Please design the piece that carries a satellite antenna on top of a drone's mast. The mast is an aluminium tube, 16 mm outside and 14 mm inside, upright.

The antenna weighs 45 g. Its base is 50 mm square and 2 mm thick, with four M3 clearance holes on a 40 x 40 mm square, centred on the mast's axis. Screws come from above, with lock nuts 5.5 mm across flats below, and a socket must reach those nuts. A 3 mm cable leaves the middle of the base and goes down inside the tube.

Loads are small: vibration, and up to 5 g when a rescue parachute opens. The antenna must sit square to the mast, and at the same height on every aircraft. It stands in rain and sun. We build 40 a year, so a special tool is not worth its price.

At 5 g the antenna weighs only about 2 N, so fit matters more than strength. Sintered PA12 is light, needs no tool, and can join a square plate to a round sleeve in one piece.

The plate matches the antenna's base: 50 mm square, 4 mm thick, with four 3.4 mm holes. The sleeve below has a 16.3 mm bore, which leaves 0.15 mm all round for glue. It grips the tube over 26.5 mm, more than one and a half diameters, and so keeps the antenna square. The tube's end stops against a shoulder, which sets the height without measuring. The 12 mm hole above it passes the cable and still covers the tube's rim.

From the sleeve the outside flares to 38 mm under the plate, which stiffens the plate's middle. The nuts' centres lie 28 mm from the axis, which leaves them clear of the flare.

The part in CadQuery (millimetres):

```python
"""Mast head. z = 0 is the top of its plate."""

import cadquery as cq

CLEAR = {3: 3.4, 4: 4.5, 5: 5.5, 6: 6.6}                                # ISO 273 medium
BELLY_Z, DECK_T, WALL_H = 493.5, 1.5, 48
BAY_Z = BELLY_Z + DECK_T
ROOF_Z = BAY_Z + WALL_H
TOP_Z = ROOF_Z + DECK_T
GLUE = 0.15
MAST_D = 16
MAST_L = 262
MAST_FLANGE = (40, 3)
MAST_PLATE_Z = 821
MAST_PLATE = 50
MAST_SCREW = 20


def turned(points):
    """A profile of (r, z) turned about z."""
    return cq.Workplane("XZ").polyline(points).close().revolve(360, (0, 0), (0, 1))


seat = TOP_Z + MAST_FLANGE[1] + MAST_L - MAST_PLATE_Z
socket = turned([(MAST_D / 2 + GLUE, -38), (10, -38), (10.5, -20), (19, -4), (6, -4), (6, seat), (MAST_D / 2 + GLUE, seat)])
plate = (
    cq.Workplane("XY")
    .rect(MAST_PLATE, MAST_PLATE)
    .extrude(-4)
    .edges("|Z")
    .fillet(4)
    .faces(">Z")
    .workplane(origin=(0, 0, 0))
    .hole(2 * 6)
    .rarray(2 * MAST_SCREW, 2 * MAST_SCREW, 2, 2)
    .hole(CLEAR[3])
)

result = socket.union(plate)
```
